Please design the rod that carries a slit valve's gate from the air side into the vacuum.

Take the rear end as datum. There it sits in a hardened steel hub with a plain 35.00 bore, 40 long, which may be heated to 160 °C but no further. At 45.5 an O-ring of 35 mm bore seals on it; everything ahead of that is in vacuum. At 189 it meets the gate's head, whose top is 13 above the axis. The head has an oblong socket 28 x 6, 4.5 deep, centred 4.5 above the axis, and holes for two M8 screws 7 below it, 15 apart. The head must not roll on the stem.

The worst load is 3.3 kN across the stem, acting 231 from the datum. The O-ring is pushed on over the head end. Weight counts, since the whole valve is held up by hand. We need 300 a year.

Bending decides this one. At the hub's front face the moment is 3.3 kN x 191 mm = 630 N m. A 35 mm bar of 316LN with a 16 mm bore takes it at 157 MPa, against a yield of about 280. The bore runs 150 mm in from the air side, saves about 0.24 kg and costs under 5% of the strength. It stops 20 mm short of the bottoms of the M8 holes, so air and vacuum stay apart.

The stem is turned and its seats ground. The rear 40 mm is 35.05, a shrink fit; heating the hub to 160 °C barely opens it enough, so the stem is chilled in liquid nitrogen as well. Ahead of that it drops to 34.96 for the O-ring, with no cross hole to leak. The head end is milled: a spigot with 0.04 play against roll, and a 30° bevel that ends level with the head's top.

The O-ring has to pass the head end unhurt. A 0.8 x 45° chamfer would be steep and have sharp rims, and the bevel's edges would be sharp if left as milled, so either could nick the vacuum seal. The head end therefore has a 20° lead, 2.5 long and blended into the ground diameter with a 1 mm radius. The lead starts at 33.1, well inside the ring's 35 bore. Where the bevel cuts the ground diameter and the lead, its edges are rounded to 0.3 after milling, and lead and edges are polished. The bevel's straight edge at the head lies inside the ring's bore, so it is only deburred.

The model, in build123d:

```python
"""Stem, with its rear end at z = 0, its head end toward +z, and up along +y.

Places ending in _X count from a face 101 ahead of the rear end.
"""

import math
from build123d import *

FIT = 0.04
LEAD = 0.8
SEAL_SLOPE, SEAL_BLEND = math.tan(math.radians(20)), 1  # lead-in for the O-ring, and the radius at its end
SIDES = (-1, 1)
PITCH = {2: 0.4, 3: 0.5, 4: 0.7, 5: 0.8, 6: 1, 8: 1.25}
CORE = {2: 1.6, 3: 2.5, 4: 3.3, 5: 4.2, 6: 5, 8: 6.8}
BONNET_T = 22
NEST_H = 9
GATE_BACK = 4  # above the stem's axis
GATE_SHIM_T = 0.5  # chosen from 0.2 to 0.8 on the test seat to set the clamping force
HEAD_X = 88
TONGUE = 8.5
HEAD_TOP = GATE_BACK + GATE_SHIM_T + TONGUE
STEM_D, STEM_BEVEL = 35, 30
STEM_BEVEL_L = (STEM_D / 2 - HEAD_TOP) / math.tan(math.radians(STEM_BEVEL))
STEM_LEAD, BEVEL_R = 2.5, 0.3  # the O-ring passes over both, so they are polished
SPIGOT = (28, 6)
SPIGOT_Z = 4.5
SPIGOT_L = 4
HEAD_SCREWS = [(s * 7.5, -7) for s in SIDES]
HEAD_TAP = 16
SHRINK = 0.05  # of the hub on the stem
HOLLOW_D, HOLLOW_L = 16, 150  # lightens the stem from its air side
BELLOWS_L = 27
RING_T = 7
RING_BOSS = 3
COLLAR_T = 11
RING_X = NEST_H - BONNET_T
BELLOWS_X = RING_X - RING_T - RING_BOSS
HUB_L = 40
HUB_X = BELLOWS_X - BELLOWS_L - COLLAR_T
CARRIER_X = HUB_X - HUB_L
UP = (Align.CENTER, Align.CENTER, Align.MIN)
DOWN = (Align.CENTER, Align.CENTER, Align.MAX)


def drilled(d, depth):
    Cylinder(d / 2, depth, align=DOWN, mode=Mode.SUBTRACT)


def tapped(m, depth):
    drilled(m, depth)
    drilled(CORE[m], depth + 2.5 * PITCH[m])


def spigot(play=0):
    with BuildSketch() as oblong, Locations((0, SPIGOT_Z)):
        SlotOverall(SPIGOT[0] - play, SPIGOT[1] - play)
    return oblong.sketch


length, r, seat = HEAD_X - CARRIER_X, (STEM_D - FIT) / 2, (STEM_D + SHRINK) / 2
with BuildPart() as stem:
    with BuildSketch(Plane.XZ) as half:
        Polygon((0, 0), (seat, 0), (seat, HUB_L), (r, HUB_L + 1), (r, length - STEM_LEAD),
                (r - STEM_LEAD * SEAL_SLOPE, length), (0, length), align=None)
        chamfer(half.vertices().group_by(Axis.Y)[0].sort_by(Axis.X)[-1:], LEAD)
        fillet(half.vertices().group_by(Axis.Y)[-2], SEAL_BLEND)
    revolve(axis=Axis.Z)
    with BuildSketch(Plane.YZ):
        Polygon((HEAD_TOP, length), (STEM_D / 2, length - STEM_BEVEL_L), (STEM_D / 2, length), align=None)
    extrude(amount=r, both=True, mode=Mode.SUBTRACT)
    bevel = stem.faces().filter_by(GeomType.PLANE).sort_by(Axis.Y)[-1]
    fillet(bevel.edges().sort_by(Axis.Z)[:-1], BEVEL_R)  # all but the straight edge at the head
    extrude(Pos(Z=length) * spigot(FIT), SPIGOT_L)
    Cylinder(HOLLOW_D / 2, HOLLOW_L, align=UP, mode=Mode.SUBTRACT)
    with Locations((0, 0, length)), Locations(HEAD_SCREWS):
        tapped(8, HEAD_TAP)

result = stem.part
```
